This ring is the large port of a vacuum reducer. It joins a conical body to an ISO-K100 flange. Heights are from its seal face.

- Port, ISO 1609: 130 mm outside, 12 thick; recess 102.0 to 102.3 mm across, 4.5 deep, for a 101.9 mm centering ring.
- Claws hook on the back in a track 2 mm deep, open from 115 to 125 mm diameter, and mustn't slip outward.
- A retaining ring needs a round groove in the edge: 3 wide, 1.5 deep, centred at 4.5 mm.
- The body ends in a stainless 304 collar, 101.6 mm outside and 98.4 inside, with its end at 6.5 mm.
- The joint to the body must be helium tight and trap no gas on the vacuum side. Heat from making it may shrink the recess.
- Load from the body: 0.8 kN of thrust and 38 N·m of bending.
- Baked at 150 °C; 1,000 a year.

The body is 304, so the ring is too, and the two can be fused without filler. I cut it from plate and turn it in two chuckings; the claw groove runs all round, so it is turned along with the back.

The collar drops into a 101.8 mm socket, with 0.2 mm of play, and stops on a lip at 6.5 mm. That leaves the lip 2 mm thick under the recess. Its 98.4 mm bore is flush with the collar's, and a TIG torch melts both together from inside. The socket gap then opens to the air, not the vacuum. Thrust and bending put 800/(π × 100) + 38,000/(π × 50²) = 7.4 N on the most loaded mm of seam, or 4 MPa of shear in the lip.

The recess is turned to 102.2 mm, to leave room for weld shrinkage. The hub stops at 111 mm, 2 mm clear of the claws all round, and the raised rim from 125 to 130 mm holds them in. All edges but the lip's are broken by 0.3 mm.

CAD program (build123d, mm):

```python
"""ISO flange. The seal face lies on z = 0 and looks down."""

from build123d import *

EDGE_BREAK = 0.3
SOCKET_PLAY = 0.2  # on the diameter, round the turned collars; open to the air side
ISO_D = 130
ISO_THICK = 12
ISO_RECESS_D = 102.2  # takes the centering ring's lip of 101.9 after the weld has shrunk
ISO_RECESS_DEPTH = 4.5
ISO_LIP = 2  # weld lip between recess and socket: it stops the cone, and is fused to its end
HUB_D = 111  # leaves the standard's claw track, 115 to 125, free
CLAW_GROOVE_D = 125
CLAW_GROOVE_DEPTH = 2
RING_GROOVE_R = 1.5  # takes the retaining ring of a bolted collar
RING_GROOVE_Z = 4.5
WALL = 1.6
LARGE_D = 101.6
LARGE_BORE = LARGE_D - 2 * WALL
ISO_SOCKET_D = LARGE_D + SOCKET_PLAY
ISO_SEAT = ISO_RECESS_DEPTH + ISO_LIP  # from the seal face to the cone's end


def corners(sketch, *points):
    """The sketch's vertices at these (radius, height) points."""
    return [sketch.vertices().sort_by_distance(point)[0] for point in points]


rim, recess, socket = ISO_D / 2, ISO_RECESS_D / 2, ISO_SOCKET_D / 2
hub, groove = HUB_D / 2, CLAW_GROOVE_D / 2
with BuildPart() as flange:
    with BuildSketch(Plane.XZ) as section:
        Polygon((recess, 0), (rim, 0), (rim, ISO_THICK), (socket, ISO_THICK), (socket, ISO_SEAT),
                (LARGE_BORE / 2, ISO_SEAT), (LARGE_BORE / 2, ISO_RECESS_DEPTH), (recess, ISO_RECESS_DEPTH), align=None)
        with Locations((hub, ISO_THICK)):
            Rectangle(groove - hub, CLAW_GROOVE_DEPTH, align=(Align.MIN, Align.MAX), mode=Mode.SUBTRACT)
        with Locations((rim, RING_GROOVE_Z)):
            Circle(RING_GROOVE_R, mode=Mode.SUBTRACT)
        on_rim = section.vertices().group_by(Axis.X)[-1]
        on_faces = corners(section, (recess, 0), (socket, ISO_THICK), (hub, ISO_THICK), (groove, ISO_THICK))
        chamfer(on_rim + on_faces, EDGE_BREAK)
    revolve(axis=Axis.Z)

result = flange.part
```
